A gate rises at the end of a small conveyor to keep a 50 kg tote on it. Datum: the conveyor's centre line, and the top of two bronze guide blocks.
- Blocks: 100 mm each side of centre, 12 mm wide, 40 mm high. The gate runs in a 4.6 mm gap, between a crossbar behind and 38 mm wide keepers in front, both level with the blocks' tops.
- Belts run 21 mm above datum. Lowered, the gate stays under them; a 25 mm stroke must lift it at least 15 mm over them.
- The lift drive takes hold with two M4 screws, 7 mm each side of centre, 8 mm up when lowered.
- Two buffers with M4 studs sit 104 mm each side, same height. The tote pushes each with 250 N, gate raised.
- Two screw heads stand in the gap 24 mm each side, 31 mm below datum.
- A fixed strip lies 51 mm below.

600 a year.

With a 4.6 mm gap to run in, the gate is a flat blade: 4 mm S355, laser-cut, tumbled and blackened, with 0.3 mm of play on each face.

At each end a fork straddles the bronze block, again with 0.3 mm a side. The forks reach 50 mm down, so 25 mm of them is still guided when the blade is up. Lowered, the blade rests on the blocks with its forks' crotches. Its top is then 15 mm over the datum, and 40 mm when raised, 19 mm over the belts.

The worst load comes raised: each buffer is pushed 33 mm above the keeper's top edge. There the fork is two tines of 12.7 mm, and 250 × 33 N mm on that section gives 122 MPa. S235 would stand that 1.9 times over; S355 stands it 2.9 times, which leaves room for a tote that runs in faster.

Between the forks only a 14 mm high beam remains. It clears the two screw heads, and the tote never pushes on it.

The part in build123d (millimetres):

```python
"""Stop blade. Its two forks ride on the slide blocks, behind the keepers.

Drawn lowered, with the blocks' tops at z = 197 and the conveyor's centre line at y = 0.
"""

from build123d import *

CROSSBAR_Z = (154, 197)
KEEPER = (38, 42, 4)
KEEPER_Y = 100
BLADE_Y = 119
BLADE_Z = (147, 212)
BLADE_T = 4
SLIDE_BLOCK, BLADE_PLAY = (12, 40, 4.6), 0.3
FOLLOWER_SCREW = (7, 205)
TOTE_BUFFER_Y = 104
CUT = Mode.SUBTRACT


def both_sides(*half):
    """The corners of an outline that is symmetric in x, from those of its right half."""
    return [*half, *((-p[0], *p[1:]) for p in reversed(half))]


def outline(*corners):
    """A face through corners (x, y) or (x, y, radius)."""
    with BuildSketch() as shape:
        Polygon(*[c[:2] for c in corners], align=None)
        for x, y, radius in (c for c in corners if len(c) == 3):
            fillet(shape.vertices().sort_by_distance((x, y, 0))[0], radius)
    return shape.sketch


def circles(d, centres):
    """Holes in the sketch."""
    with Locations(*centres):
        Circle(d / 2, mode=CUT)


(foot, top), lip = BLADE_Z, CROSSBAR_Z[1] + 1
slot, crotch, inner = SLIDE_BLOCK[0] / 2 + BLADE_PLAY, CROSSBAR_Z[1], KEEPER_Y - KEEPER[0] / 2
fork = [(KEEPER_Y - slot, foot, 2), (KEEPER_Y - slot, crotch), (KEEPER_Y + slot, crotch), (KEEPER_Y + slot, foot, 2)]
with BuildPart() as blade:
    with BuildSketch(Plane.YZ):
        add(outline(*both_sides((inner, lip, 3), (inner, foot, 2), *fork, (BLADE_Y, foot, 2), (BLADE_Y, top, 4))))
        circles(4, both_sides(FOLLOWER_SCREW, (TOTE_BUFFER_Y, FOLLOWER_SCREW[1])))
    extrude(amount=BLADE_T)

result = blade.part
```
